- Streamlined front fairing of a yellow drone. It carries air load and two light antennas, no structure.
- Datum: the seam behind it, x forward; heights from the fuselage's lower edge.
- At the seam it continues a section 132 mm wide and 111 mm high, with upright flanks and a full, round roof.
- M3 screws enter both flanks 6.5 mm ahead of the seam, 14 mm up.
- An antenna post with a 13 × 24 mm foot stands level at x 49, height 108.
- Inside, a floor plate reaches x 137 at 40 mm half width, 4 mm up.
- An arm clamp crosses below the floor at x 110: two 33 mm wide bands, swept 14° forward, which stay in place when the fairing comes off upward.
- Cameras and leads hang below, so the underside stays open there.
- Two a year, outdoors.

A double-curved skin at two a year rules out a mould. Powder-printed PA12 holds a 1.2 mm wall without supports, and standing the piece on its seam makes the fine steps run round the section. It is then painted yellow.

The nose is 168 mm long. Its plan is blunter than its side profile, which keeps width for the floor plate's front corners while the roof falls away smoothly.

The roof slopes where the antenna post stands, so a solid pad rises to a level seat at 108 mm. The underside is open for cameras and leads, and the chin closes only at the tip. The lower edge droops 3° toward the front. Notches with 0.5 mm clearance straddle the arm clamp, so the shell lifts straight off once its two flank screws are out and the two antenna leads, which run aft over the roof to radios inside the fuselage, are unplugged.

The model, in build123d:

```python
"""Nose shell. It points to -x, with the seam at x = -153; z = 0 is the fuselage's lower edge.

Values named _z count from the ground, 164 mm below that edge.
"""

from functools import cache
from math import cos, pi, radians, sin
from build123d import *

half_beam, fullness = 66, 3.2
hull_height = 111
sill_z = 164  # lower edge of the shells
skin = 1.2
seam_gap = 0.4
front_seam = -153
nose_length, nose_plan, nose_profile = 168, 2.4, 1.72
nose_tip, chin_depth, chin_droop = 10, 50, 3  # tip above the sill; the chin tucks under it, and the sill droops by degrees
shell_screw_z, shell_screw_x = 178, 6.5
front_root, front_arm_z = -263, 156
sweep_angle = 14
yoke_length = 54
yoke_half = 16.5
yoke_height = 12
post_x = -202
post_z = 272
post_size = (13, 24, 20)
m3_clear = 3.4
SIDES = (1, -1)
UP = (0, 0, 1)
UNDER = (Align.CENTER, Align.CENTER, Align.MAX)


def at(x, y, z, out=UP):
    """A place whose z axis points along out."""
    return Plane((x, y, z), z_dir=out).location


def within(frames, places):
    return [frame * place for frame in frames for place in places]


def moved(places, z):
    return within(places, [Pos(0, 0, z)])


def sink(places, d, depth):
    """Flat-bottomed holes, each down its place's z axis."""
    with Locations(*places):
        Cylinder(d / 2, depth, align=UNDER, mode=Mode.SUBTRACT)


def swept(angle, along, aside):
    """A point in plan, given along and beside an arm that is swept by angle."""
    a = radians(angle)
    return along * sin(a) + aside * cos(a), along * cos(a) - aside * sin(a)


front_yoke = Pos(front_root, 0, front_arm_z) * Rot(0, 180, 0)


def shell_screws(*xs):
    """Places of the screws on both flanks, about the sill line."""
    return [at(x, s * half_beam, shell_screw_z - sill_z, (0, s, 0)) for x in xs for s in SIDES]


def arch(x, half, height, base=0, depth=0):
    """The fuselage's section at x: upright flanks under a full, round roof; flat below, or round if it has a depth."""
    turns = [pi * k / 16 for k in range(17)]
    reach = [(abs(cos(t)) ** fullness + abs(sin(t)) ** fullness) ** (-1 / fullness) for t in turns]

    def curve(rise):
        points = [Vector(x, half * r * cos(t), base + rise * r * sin(t)) for r, t in zip(reach, turns)]
        return Edge.make_spline(points, [Vector(0, 0, s * rise * pi / 16) for s in SIDES], parameters=list(range(17)), scale=False)

    return Wire([curve(height), curve(-depth) if depth else Edge.make_line((x, -half, base), (x, half, base))])


@cache
def nose_body(wall):
    """The nose's outside, or with a wall the room in it."""
    sections = []
    for k in range(17):
        u = sin(0.985 * pi / 2 * k / 16)
        plan, profile = ((1 - u**n) ** (1 / n) for n in (nose_plan, nose_profile))
        sections.append(arch(front_seam + wall - nose_length * u, (half_beam - wall) * plan, (hull_height - wall - nose_tip * u) * profile, nose_tip * u, (chin_depth - wall) * plan))
    return Solid.make_loft(sections)


def yoke_plan(angle, margin=0):
    """A yoke seen from above: a band that follows both spars."""
    half, length = yoke_half + margin, yoke_length + margin
    ends = [swept(angle, length, s * half) for s in SIDES]
    waist = [(s * half / cos(radians(angle)), 0) for s in SIDES] if angle else []
    with BuildSketch() as plan:
        Polygon(*waist[:1], *ends, *waist[1:], *[(x, -y) for x, y in ends[::-1]], align=None)
        fillet(plan.vertices(), 3)
    return plan.sketch


with BuildPart() as nose:
    add(nose_body(0))
    with Locations((post_x, 0, post_z - sill_z)):  # level seat for the antenna post
        Box(post_size[0] + 2, post_size[1] + 2, 12, align=UNDER)
    add(nose_body(skin), mode=Mode.SUBTRACT)
    split(bisect_by=Plane.YZ.offset(front_seam - seam_gap / 2), keep=Keep.BOTTOM)
    split(bisect_by=Plane(Pos(front_seam, 0, -0.2) * Rot(0, -chin_droop, 0)))
    extrude(Pos(0, 0, -sill_z) * front_yoke * yoke_plan(sweep_angle, 0.5), yoke_height + 0.5, both=True, mode=Mode.SUBTRACT)
    sink(moved(shell_screws(front_seam - shell_screw_x), 1), m3_clear, 4)

result = nose.part
```
